A robot mower's rear body needs its top: it keeps rain and hose water off the electronics and carries the controls, in full sun. Take mm from the ground under the rear axle's middle, x back and z up. Its edge, 304 wide from x -74 to 120 and narrowing to 140 at x 168, closes at z 205 on a tub. The tub's ledge lies at z 201.8 under a 5 mm sponge gasket, squeezed to 3.2, and its lip stands round the edge up to z 207. 4.2 thread-forming screws come from below through the tub's towers, which meet the cover at z 285 at (-50, ±124) and (44, ±124), and at z 241 at (116, ±108). The front body ends at x -95 and rolls 12 degrees either way about a lengthwise pivot at z 162. On top go a 92 x 125 touchscreen with a 68 x 106 body behind it, and a 16 mm stop switch at x -26, z 285. Over the switch, from x -71 to 6, a 77 x 139 hinge plate is held by 3.5 screws at (-30, ±50). A lid of 157 radius about the axle (z 162) covers the screen. Two 10 mm rain-sensing strips at y ±78.5, curved to 155.4 radius, take three M3 screws each, plus one probe screw. We build 2,000 a year.

ASA keeps its colour and toughness in sunlight, and moulding gives the shell, its bosses and its recess in one shot. Walls are 3 mm, except behind the brow on the front: there the wall needs draft on both faces and grows to 5.7 mm at the top, which lengthens cooling.

The roof is arched to the lid's 157 mm radius, so the shut lid continues it. Under the lid lies a recess 140 mm wide. Its floor is level at z 285 for switch and hinge plate, then slopes 19 degrees so that the screen faces the user. The screen's window shuts off flat in the mould.

Six 8.6 mm bosses reach down to the screws, each tied to the side wall by a rib. The hinge plate's two bosses are blind, so the plate comes off from outside and its screws open no path for water.

The rain strips lie in shallow lanes, with lands behind that keep 3 mm of wall under their nuts. Their eight holes point four ways round the arch. Moulding them would take several more slides, so they are drilled in a jig.

CAD program (CadQuery, mm):

```python
"""Rear cover."""

import math
import cadquery as cq

SIDES = (-1, 1)  # left, right
WALL = 3  # tub, chassis and covers
THIN = 2.5  # small mouldings
DRAFT = math.tan(math.radians(1.5))
PIN_DRAFT = math.tan(math.radians(0.7))  # bosses, ribs and bores
LEAST_DRAFT = math.tan(math.radians(0.55))
COVE = WALL / 2
THIN_COVE = THIN / 2
AXLE_Z = 162  # rear axle and body pivot; the rear tyre's radius
PILOT = {2.9: 2.3, 3.5: 2.8, 4.2: 3.3, 4.8: 3.8}


def polar(r, angle, about=(0, 0)):
    return about[0] + r * math.cos(math.radians(angle)), about[1] + r * math.sin(math.radians(angle))


def both(half):
    """A plan from its left half, which runs from nose to tail."""
    return [*half, *[(x, -y, *r) for x, y, *r in reversed(half) if y]]


def pairs(*spots):
    return [(x, side * y) for x, y in spots for side in SIDES]


def oblong(x0, x1, y0, y1, r=0):
    return [(x0, y0, r), (x1, y0, r), (x1, y1, r), (x0, y1, r)]


def outline(corners, z=0, inset=0):
    """A closed wire through corners (x, y, radius), moved inward by inset."""
    spots = [cq.Vector(c[0], c[1], z) for c in corners]
    hand = math.copysign(1, sum(a.cross(b).z for a, b in zip(spots, spots[1:] + spots[:1])))
    runs = []
    for k, corner in enumerate(corners):
        into = (spots[k] - spots[k - 1]).normalized()
        out = (spots[(k + 1) % len(spots)] - spots[k]).normalized()
        turn = math.atan2(into.cross(out).z, into.dot(out))
        left = cq.Vector(-into.y - out.y, into.x + out.x, 0).normalized()
        tip = spots[k] + left * (hand * inset / math.cos(turn / 2))
        if len(corner) > 2 and corner[2]:
            r = max(corner[2] - inset * hand * math.copysign(1, turn), 0.3)
            leg = r * abs(math.tan(turn / 2))
            middle = tip + left * math.copysign(r / math.cos(turn / 2) - r, turn)
            runs.append((tip - into * leg, middle, tip + out * leg))
        else:
            runs.append((tip,))
    edges = []
    for run, after in zip(runs, runs[1:] + runs[:1]):
        if len(run) == 3:
            edges.append(cq.Edge.makeThreePointArc(*run))
        edges.append(cq.Edge.makeLine(run[-1], after[0]))
    return cq.Wire.assembleEdges(edges)


def tier(plan, *levels):
    """A drafted body on a plan, through levels (z, inset)."""
    return cq.Workplane(obj=cq.Solid.makeLoft([outline(plan, z, inset) for z, inset in levels], True))


def drafted(plan, root, tip, slope=DRAFT, inset=0):
    """A plan at the height root, which narrows toward the height tip."""
    return tier(plan, *sorted([(root, inset), (tip, inset + slope * abs(tip - root))]))


def side_view(profile, y=0):
    """A side profile (x, z, radius) at y, ready to extrude toward -y or to revolve."""
    plane = cq.Plane.named("XZ", (0, y, 0))
    return cq.Workplane(plane).newObject([outline(profile).moved(plane.location)]).toPending()


def post(d, tip, root, at=(0, 0), slope=PIN_DRAFT):
    """A boss or a core pin: d across at the height tip, and wider toward its root."""
    height = abs(root - tip)
    return cq.Solid.makeCone(d / 2, d / 2 + slope * height, height, cq.Vector(*at, tip), cq.Vector(0, 0, root - tip))


def pilot(screw, mouth, end, at=(0, 0)):
    """The hole for a thread-forming screw."""
    return post(PILOT[screw] - 2 * LEAST_DRAFT * abs(end - mouth), end, mouth, at, LEAST_DRAFT)


def inside_corners(body, x=(-600, 600), y=(0, 600), z=(0, 600)):
    """The sharp inside edges of a body whose middles lie in a box; y holds for both sides."""
    solid = body.val()

    def is_inside_corner(edge):
        at = edge.positionAt(0.5)
        if not all(lo <= v <= hi for v, (lo, hi) in zip((at.x, abs(at.y), at.z), (x, y, z))):
            return False
        faces = edge.ancestors(solid, "Face").Faces()
        if len(faces) < 2:
            return False
        a, b = (face.normalAt(at) for face in faces[:2])
        # beside an inside edge there is material, beside an outside edge there is air
        return a.cross(b).Length > 0.3 and solid.isInside(at + (a - b) * 0.05)

    return body.edges().filter(is_inside_corner)


def roofed(body, roof, radius, above):
    """What of body lies under roof, with the edges round its top rounded."""
    under = body.intersect(roof).solids()
    solid = under.val()

    def is_rim(edge):
        faces = edge.ancestors(solid, "Face").Faces()
        return len({face.BoundingBox().zmin > above for face in faces}) == 2

    return cq.Workplane(obj=solid).edges().filter(is_rim).fillet(radius)


RIM_Z = 205  # rear cover's lower edge
REAR_FRONT, REAR_HALF, TAIL_X = -74, 152, 168
REAR_PLAN = both([(REAR_FRONT, -REAR_HALF, 20), (120, -REAR_HALF, 40), (TAIL_X, -70, 80)])
ROOF_R = 157  # the rear cover is arched about the axle
TAIL_Z = 244
ROOF_FALL = 11  # from the middle to the sides


def rear_form(t=0):
    """The rear cover: arched about the axle, crowned across, and running out into a tail."""
    sections = []
    for y in range(-168, 169, 42):
        fall = t + ROOF_FALL * (y / REAR_HALF) ** 4
        arch = [polar(ROOF_R - fall, a, (0, AXLE_Z)) for a in range(130, 39, -10)]
        tail = [(136, TAIL_Z + 6 - fall * 1.3), (155, TAIL_Z + 1 - fall), (180, TAIL_Z - 1 - fall)]
        line = [cq.Vector(x, y, z) for x, z in [*arch, *tail]]
        foot = [line[-1], cq.Vector(180, y, 150), cq.Vector(line[0].x, y, 150), line[0]]
        spline = cq.Edge.makeSpline(line, parameters=list(range(len(line))))
        sections.append(cq.Wire.assembleEdges([spline, *[cq.Edge.makeLine(a, b) for a, b in zip(foot, foot[1:])]]))
    return roofed(drafted(REAR_PLAN, RIM_Z - t, 330, inset=t), cq.Solid.makeLoft(sections), 12 - t, 212)


REAR_TOWERS = [(x, y, z) for x0, y0, z in ((-50, 124, 285), (44, 124, 285), (116, 108, 241)) for x, y in pairs((x0, y0))]
TOWER_PILOT = 17.5
SWITCH_D = 16
RECESS_Y, PLATE_Z, SCREEN_FROM, SCREEN_SLOPE, SCREEN_X = 70, 285, (12, 296), 19, 66  # sizes under the lid
STRIP_Y = 78.5
STRIP_R = 155.4
STRIP_T = 1.2
STRIP_ENDS = (110, 45.5)
STRIP_SCREWS = (102, 76, 50)
STRIP_LAND = 152.4
PROBE_AT, LANE_END = 43.7, 42  # rain runs down each strip and bridges the 2 mm to the head of a probe screw at its foot
STOP_X = -26
PLATE_SCREWS = pairs((-30, 50))
PLATE_BOSS = PLATE_Z - 13.5  # blind, so that the plate comes off from outside and no hole leads in


def recess_form(t=0):
    x, z = SCREEN_FROM
    floor = side_view(
        [
            (-100, PLATE_Z - t),
            (x - 4 + t * 0.8, PLATE_Z - t, 2 + t),
            (x + t * 0.6, z - t * 1.25, COVE + WALL - t),
            (135, z - t * 1.06 - (135 - x) * math.tan(math.radians(SCREEN_SLOPE))),
            (135, 340),
            (-100, 340),
        ],
        90,
    ).extrude(180)
    return floor.intersect(drafted(oblong(-110, 140, -RECESS_Y, RECESS_Y), 250, 345, -0.015, -t))


def drum(r, y0=-90, y1=90):
    """A cylinder about the axle."""
    return cq.Workplane("XZ", origin=(0, y1, AXLE_Z)).circle(r).extrude(y1 - y0)


def screen_window():
    return drafted(oblong(SCREEN_X - 39, SCREEN_X + 37, -56, 56, 3), 255, 300, -PIN_DRAFT)


def strip_screw(angle, side):
    x, z = polar(STRIP_R - 5, angle)
    return cq.Solid.makeCylinder(3.4 / 2, 6, cq.Vector(x, side * STRIP_Y, AXLE_Z + z), cq.Vector(x, 0, z))


BROW_R, BROW_X, BROW_FOOT = 121, -92, RIM_Z + 2.5  # it starts above the tub's lip


def brow_form(t=0):
    """The round brow on the cover's front, about the body's pivot; it is open below."""
    dome = side_view(
        [
            (BROW_X + t, AXLE_Z),
            (BROW_X + 5 + t, AXLE_Z - (BROW_R - 8 - t), 9 - t),
            (REAR_FRONT + 2.6, AXLE_Z - (BROW_R - t)),
            (REAR_FRONT + 2.6, AXLE_Z),
        ]
    ).revolve(360, (0, AXLE_Z, 0), (1, AXLE_Z, 0))
    above_foot = cq.Workplane(origin=(-50, 0, BROW_FOOT - t)).box(
        100, 260, 300 - BROW_FOOT + t, centered=(True, True, False)
    )
    return dome.intersect(above_foot)


def brow_hollow():
    return brow_form(WALL).intersect(drafted(oblong(-120, REAR_FRONT, -140, 140), RIM_Z - 1, 300, 0.009))


x0, x1 = (polar(STRIP_R + STRIP_T, a)[0] for a in (STRIP_ENDS[0], LANE_END))
lanes = [oblong(x0 - 1, x1 + 1, side * STRIP_Y - 5.3, side * STRIP_Y + 5.3) for side in SIDES]

cover = rear_form().cut(recess_form()).cut(rear_form(WALL).cut(recess_form(WALL)))
cover = inside_corners(cover, y=(RECESS_Y - 1, RECESS_Y + 2)).fillet(THIN_COVE)
cover = cover.union(brow_form().cut(brow_hollow()))

# lands for the strips' nuts
for lane in lanes:
    land = drum(STRIP_LAND + 2).cut(drum(STRIP_LAND))
    cover = cover.union(land.intersect(drafted(lane, 255, 330, -0.012, -0.2)))
cover = inside_corners(cover, x=(x0 + 10, x1 - 10), y=(RECESS_Y + 2, STRIP_Y - 3)).fillet(THIN_COVE)
cover = inside_corners(
    cover, x=(BROW_X, REAR_FRONT + 2 * WALL), y=(0, 10), z=(BROW_FOOT + 1, PLATE_Z)
).fillet(THIN_COVE)

mid_wall = rear_form(WALL / 2)
for x, y, z in REAR_TOWERS:
    cover = cover.union(mid_wall.intersect(post(8.6, z, 320, (x, y))))
for x, y, z in REAR_TOWERS:
    # they tie the bosses to the wall
    rib = drafted(oblong(x - 0.6, x + 0.6, y, math.copysign(REAR_HALF, y)), z + 4, 320, -PIN_DRAFT)
    cover = cover.union(mid_wall.intersect(rib))
for s in PLATE_SCREWS:
    cover = cover.union(cq.Workplane(obj=post(7.4, PLATE_BOSS, PLATE_Z - 1, s)))

for lane in lanes:
    cover = cover.cut(drafted(lane, 255, 330, -0.012).cut(drum(STRIP_R)))
cover = cover.cut(screen_window())
cover = cover.cut(cq.Workplane(origin=(STOP_X, 0, PLATE_Z - 4)).circle((SWITCH_D + 0.2) / 2).extrude(5))
for s in PLATE_SCREWS:
    cover = cover.cut(pilot(3.5, PLATE_Z, PLATE_BOSS + 2, s))
for x, y, z in REAR_TOWERS:
    cover = cover.cut(pilot(4.2, z, z + TOWER_PILOT, (x, y)))
for a in (*STRIP_SCREWS, PROBE_AT):
    for side in SIDES:
        cover = cover.cut(strip_screw(a, side))

result = cover
```
